We need a cross frame for a survey drone's fuselage, to spread landing loads from the rear leg. Two identical ones stand 15 mm ahead of the leg's centre and 15 mm behind it.

Datum: centreline, outside of the belly. The belly shell is 1.2 mm thick, flat in the middle, and rises towards the side frames, by about 6 mm at the front frame and 8 mm at the rear one. The side frames' inner faces are at 66 mm either side. The leg's backing plate is 66 mm wide with its top at 4.3 mm. The equipment floor's underside is at 90 mm.

A 1 m/s landing pushes the plate up with about 520 N, shared by the pair. The front frame also holds the camera's socket, 8 wide and 20 tall, centred at 37 mm height. The socket's lead comes from ahead and crosses the frame 19 mm off centre, 70 mm up. Inside the hull, dry. 200 a year.

The frame has to take 260 N from the plate to the side frames and the floor, and let a lead through. That is a flat job, so it is laser-cut from 3 mm plywood, which bonds well to its neighbours.

It fills the bay: 132 mm wide, top edge at the floor's underside, bottom edge following the belly at the rear frame. At the front one the belly rises less, which leaves a gap that grows to about 3 mm at the lower corners; thickened epoxy fills it. A notch 67 mm wide drops it over the plate and rests it on top, so the push goes in over a long edge: 260 / (66 × 3) = 1.3 MPa.

Two windows, 46 x 62.5 mm with 10 mm corners, save weight, and the lead passes through one of them. The rail left between plate and windows is 13.7 mm tall; half the load in shear there is 130 / (13.7 × 3) = 3.2 MPa. Bending asks more of it. The 9.5 mm rail above the window takes a quarter of the 130 N, by depth cubed, and the lower one 98 N; held at both ends of the 46 mm window, it sees 98 × 23 / (3 × 13.7² / 6) = 24 MPa. Birch plywood on edge bears about 30 MPa along its outer grain but only about 20 MPa across it, so the outer grain must run across the drone.

The 20 mm post between the windows carries the socket in a hole of 8.2 x 20.2 mm, which leaves 5.9 mm each side. Both frames get the hole, so there is only one part to cut and stock.

The part in CadQuery (millimetres):

```python
"""Rear leg frame, drawn flat: X runs across from the centreline, Y is height and Z the thickness. The datum, the outside of the belly, is at Y = 153."""

import math
import cadquery as cq

PLY = 3
GLUE = 0.1  # bond line
EDGE = 0.6  # half the thickness of a trailing edge
SEAM_Z = 298  # parting of hull and deck, behind the wing's nose
CREASE_Y, CREASE_SLOPE = -76, 0.186  # from here the parting runs down to the nose as a crease
BODY_WALL = 1.2
BELLY = 153
BODY = (
    (0, -503, 404, 333, BELLY, -368, 175, 0.14, 0.22, 0.4),
    (22, -497, 386, 332.5, BELLY, -360, 175, 0.16, 0.22, 0.4),
    (44, -477, 316, 331, BELLY, -325, 173, 0.22, 0.2, 0.4),
    (64, -441, 268, 330, 155, -280, 165, 0.34, 0.16, 0.4),
    (80, -380, 240, 328.5, 170, -215, 115, 0.46, 0.12, 0.4),
    (90, -305, 226, 327.5, 197, -140, 60, 0.44, 0.08, 0.5),
    (97, -232, 217, 327, 226, -80, 30, 0.3, 0.04, 0.6),
    (107, -164, 210, 326, 253, -42, 5, 0.14, 0.02, 0.8),
    (125, -120, 201, 325.3, 272, -27, -15, 0.03, 0, 1.2),
    (151, -94, 192, 324.7, 281, -21, -21, 0, 0, 2),
    (180, -81, 187, 324.6, 283.6, -21, -21, 0, 0, 3),
    (208, -79, 185, 324.5, 284, -21, -21, 0, 0, 3),
    (236, -78, 183, 324.4, 284.3, -21, -21, 0, 0, 3),
)
SIDE_X = 67.5  # the two side frames
FLOOR_Z = 244.5
PAYLOAD_SOCKET_Z = 190
LEG_YS = (-220, 155)
LEG_PLATE = (66, 36, 3)
LEG_PLATE_Z = BELLY + BODY_WALL + GLUE
LEG_FRAME_GAP = 15  # a frame stands this far ahead of each bow and behind it
WING_PLUGS = ((31, 16), (53, 20))  # power and signal: y and width
PLUG_H = 8


def solve(error, a, b):
    """Where error changes its sign between a and b."""
    below = error(a) < 0
    for _ in range(36):
        middle = (a + b) / 2
        a, b = (middle, b) if (error(middle) < 0) == below else (a, middle)
    return (a + b) / 2


def fair(values, u):
    """A smooth curve along the values, from the first (u = 0) to the last."""
    k = min(max(int(u), 0), len(values) - 2)
    t = u - k
    a, b, c, d = (2 * values[0] - values[1], *values, 2 * values[-1] - values[-2])[k:k + 4]
    return (a * (1 - t) ** 3 + b * (3 * t ** 3 - 6 * t * t + 4) + c * (1 + 3 * t + 3 * t * t - 3 * t ** 3) + d * t ** 3) / 6


def row_at(rows, x):
    xs = [row[0] for row in rows]
    u = solve(lambda u: fair(xs, u) - x, -0.5, len(rows) - 0.5)
    return [fair(column, u) for column in zip(*rows)]


def rise(share, fullness, sharp):
    """A conic from an edge (0) to its crest (1): round at sharp = 0, else it leaves a crease."""
    height = 1 - (1 - min(max(share, 0), 1)) ** fullness
    return (math.sqrt(sharp * sharp + height) - sharp) / (math.sqrt(sharp * sharp + 1) - sharp)


def profile(x, v, nose, tail, crest, start, end, sharp):
    """nose and tail are (y, z); the crest is level from start to end."""
    y = nose[0] + (tail[0] - nose[0]) * (1 - math.cos(math.pi * v)) / 2
    if y < start:
        return cq.Vector(x, y, nose[1] + (crest - nose[1]) * rise((y - nose[0]) / (start - nose[0]), 2.1, sharp[0]))
    return cq.Vector(x, y, tail[1] + (crest - tail[1]) * rise((tail[0] - y) / (tail[0] - end), 2 - sharp[1] / 10, sharp[1]))


def seam(y):
    return SEAM_Z + CREASE_SLOPE * min(y - CREASE_Y, 0)


BODY_ROWS = tuple((-row[0], *row[1:]) for row in BODY[:0:-1]) + BODY


def hull_point(x, v):
    """A point on the underside of the fuselage, from nose (v = 0) to tail (1)."""
    _, nose, tail, _, belly, start, end, _, chin, stern = row_at(BODY_ROWS, x)
    return profile(x, v, (nose, seam(nose)), (tail, SEAM_Z - EDGE), belly, start, end, (chin, stern))


def normal(x, v):
    across = hull_point(x + 0.001, v) - hull_point(x, v)
    along = hull_point(x, min(v + 0.0001, 1)) - hull_point(x, max(v - 0.0001, 0))
    return across.normalized().cross(along.normalized()).normalized() * -1


def spot(x, y):
    """The point of the hull over (x, y), and its outward normal."""
    nose, tail = row_at(BODY_ROWS, x)[1:3]
    v = math.acos(min(max(1 - 2 * (y - nose) / (tail - nose), -1), 1)) / math.pi
    return hull_point(x, v), normal(x, v)


def inset(x, y, depth, thick):
    """Where the edge of a plate meets the inside of the hull: the plate stands across the fuselage at y."""
    wanted = y
    for _ in range(4):
        point, out = spot(x, y)
        point = point - out * (depth + abs(out.y) * thick / 2)
        y += wanted - point.y
    return point


def spaced(points, step):
    """Even points about a step apart along a dense run of them."""
    run = [0]
    for a, b in zip(points, points[1:]):
        run.append(run[-1] + (b - a).Length)
    count = max(round(run[-1] / step), 4)
    places = []
    for n in range(count):
        along = run[-1] * n / count
        k = next(i for i, length in enumerate(run) if length > along)
        places.append(points[k] + (points[k - 1] - points[k]) * ((run[k] - along) / (run[k] - run[k - 1])))
    return places + points[-1:]


def half_section(y, depth, thick, reach, clear):
    """Across the hull at y, from the middle out to reach, or until it comes within clear of the seam."""
    points = [inset(reach * math.sin(math.pi * k / 240), y, depth, thick) for k in range(121)]
    return [cq.Vector(p.x, p.z, 0) for p in points if seam(y) - p.z >= clear]


def hull_section(y, thick, reach):
    """The lower edge of a frame that is bonded across the fuselage at y."""
    half = spaced(half_section(y, BODY_WALL + GLUE, thick, reach, 4), 7)
    return [(-p.x, p.y) for p in half[:0:-1]] + [(p.x, p.y) for p in half]


SIDE_IN = SIDE_X - PLY / 2
UPRIGHT = (True, False, True)

# Half the thickness, between the side frames and under the floor
frame = (
    cq.Workplane("XY")
    .spline(hull_section(LEG_YS[1] + LEG_FRAME_GAP, PLY, 110))
    .close()
    .extrude(PLY / 2)
    .intersect(cq.Workplane("XY").box(2 * SIDE_IN, FLOOR_Z - PLY / 2, 2 * PLY, centered=UPRIGHT))
)

# Notch over the leg's backing plate
frame = frame.cut(
    cq.Workplane("XY").box(LEG_PLATE[0] + 1, LEG_PLATE_Z + LEG_PLATE[2], 2 * PLY, centered=UPRIGHT)
)

# Two windows, with the payload socket between them
bottom, top = BELLY + 18, FLOOR_Z - 11
window = cq.Workplane("XY").box(56 - 10, top - bottom, 2 * PLY).edges("|Z").fillet(10)
for x in (-33, 33):
    frame = frame.cut(window.translate((x, (bottom + top) / 2, 0)))
frame = frame.cut(
    cq.Workplane("XY")
    .box(PLUG_H + 2 * GLUE, WING_PLUGS[1][1] + 2 * GLUE, 2 * PLY)
    .translate((0, PAYLOAD_SOCKET_Z, 0))
)

# The middle plane is at z = 0
result = frame.mirror("XY", union=True)
```
